Six claws finish the front toes of a dragon figure that rides on a cart. Each is glued to a flat oval toe end, 100 high and 86 wide. On the standing paw the centre of that face is 90 to 115 above the deck and the toe points up to 10° down; on the raised paw it is 160 or more above and points up to 58° down. One claw must suit both and stay clear of the deck, and of the battery hatch's cover, a 3 mm sheet that lies on the deck under the inner claw of the standing paw. Expect sun, rain and the odd knock, and a yearly need of 120.

The raised paw limits the length and the standing paw limits the hook. At 128 long, with the tip curling 62 downward, the lowest claw ends about 5 mm above the deck on the standing paw and 20 on the raised one, so one shape does for all six. The lowest is the standing paw's inner claw, and over the hatch cover it has only 2 mm. Toe and claw together reach 243 mm, so half a degree of extra droop would use that up: hold the tip 5 mm above the level of the deck with a strip while they are glued. The raised paw's inner claw hangs over the cover too, about 25 mm above it, so the cover must be slid back some 550 mm, clear of both claws, before it is lifted.

The root is the same 100 x 86 oval as the toe's end, which leaves no step at the glue line. From there it thins to 76 x 60 at 70 mm and ends in a blunt tip 8 mm across rather than a point. Most of the curl lies in the last 60 mm, where the section is slim. ASA is chosen for sunlight, and the claw is printed standing on its flat root, which gives a clean face for gluing.

The model, in CadQuery:

```python
"""Fore claw. It stands on its glued root at z = 0, with z pointing out along the toe; -x is downward on the paw."""

import math
import cadquery as cq


def polar(radius, angle, centre=(0, 0)):
    return (centre[0] + radius * math.cos(math.radians(angle)), centre[1] + radius * math.sin(math.radians(angle)))


FORE_CLAW = [(0, 0, 50, 43), (-1, 25, 48, 40), (-10, 70, 38, 30), (-32, 108, 21, 17), (-62, 128, 4, 4)]


def eased(rows, step):
    """Rows at even steps, on curves that pass through the given ones and never overshoot them."""
    gaps = [math.hypot(max(math.dist(a[:2], b[:2]), math.dist(a[2:4], b[2:4])), b[4] - a[4]) for a, b in zip(rows, rows[1:])]
    rates = [[(v - u) / h for u, v in zip(a, b)] for a, b, h in zip(rows, rows[1:], gaps)]
    slopes = [rates[0], *([2 * p * q / (p + q) if p * q > 0 else 0 for p, q in zip(a, b)] for a, b in zip(rates, rates[1:])), rates[-1]]
    run, count, out = [sum(gaps[:k]) for k in range(len(gaps) + 1)], max(round(sum(gaps) / step), 6), []
    for i in range(count + 1):
        at = run[-1] * i / count
        k = max(j for j in range(len(gaps)) if run[j] <= at)
        t, h = (at - run[k]) / gaps[k], gaps[k]
        out.append([(1 + 2 * t) * (1 - t) ** 2 * a + t * (1 - t) ** 2 * h * p + t * t * (3 - 2 * t) * b + t * t * (t - 1) * h * q
                    for a, b, p, q in zip(rows[k], rows[k + 1], slopes[k], slopes[k + 1])])
    return out


def lofted(sections):
    """A loft through cross sections. Like a sculptor's scan, its free-form skin is laid in small facets."""
    facets = [sections[0], sections[-1]]
    for a, b in zip(sections, sections[1:]):
        for k in range(len(a)):
            p, q, r, s = (a[k - 1], a[k], b[k], b[k - 1]) if (a[k - 1] - b[k]).Length < (a[k] - b[k - 1]).Length else (a[k], b[k], b[k - 1], a[k - 1])
            flat = abs((q - p).cross(r - p).normalized().dot(s - p)) < 1e-9
            facets += [(p, q, r, s)] if flat else [(p, q, r), (p, r, s)]
    faces = [cq.Face.makeFromWires(cq.Wire.makePolygon(facet, close=True)) for facet in facets]
    return cq.Solid.makeSolid(cq.Shell.makeShell(faces))


def across(strand, start=None):
    """The rows of a body from those of a strand; start is its direction at the root."""
    rows = []
    for k, (x, y, depth, width) in enumerate(strand):
        ways = [(cq.Vector(b[:2]) - cq.Vector(a[:2])).normalized() for a, b in zip(strand[max(k - 1, 0):], strand[max(k, 1):k + 2])]
        way = cq.Vector(start) if start and k == 0 else (ways[0] + ways[-1]).normalized()
        rows.append((x - way.y * depth, y + way.x * depth, x + way.y * depth, y - way.x * depth, width))
    return rows


def horn(strand, facets=20):
    """A horn, toe or claw of oval section, which stands on its root at z = 0 and curves along x."""
    ring = [polar(1, 360 * (k + 0.5) / facets) for k in range(facets)]
    rows = eased(across(strand, (0, 1)), 25)

    def oval(x0, z0, x1, z1, width):
        return [cq.Vector((x0 + x1 + (x1 - x0) * u) / 2, width * v, (z0 + z1 + (z1 - z0) * u) / 2) for u, v in ring]

    return cq.Workplane(obj=lofted([oval(*row) for row in rows]))


def make_fore_claw():
    return horn(FORE_CLAW)


result = make_fore_claw()
```
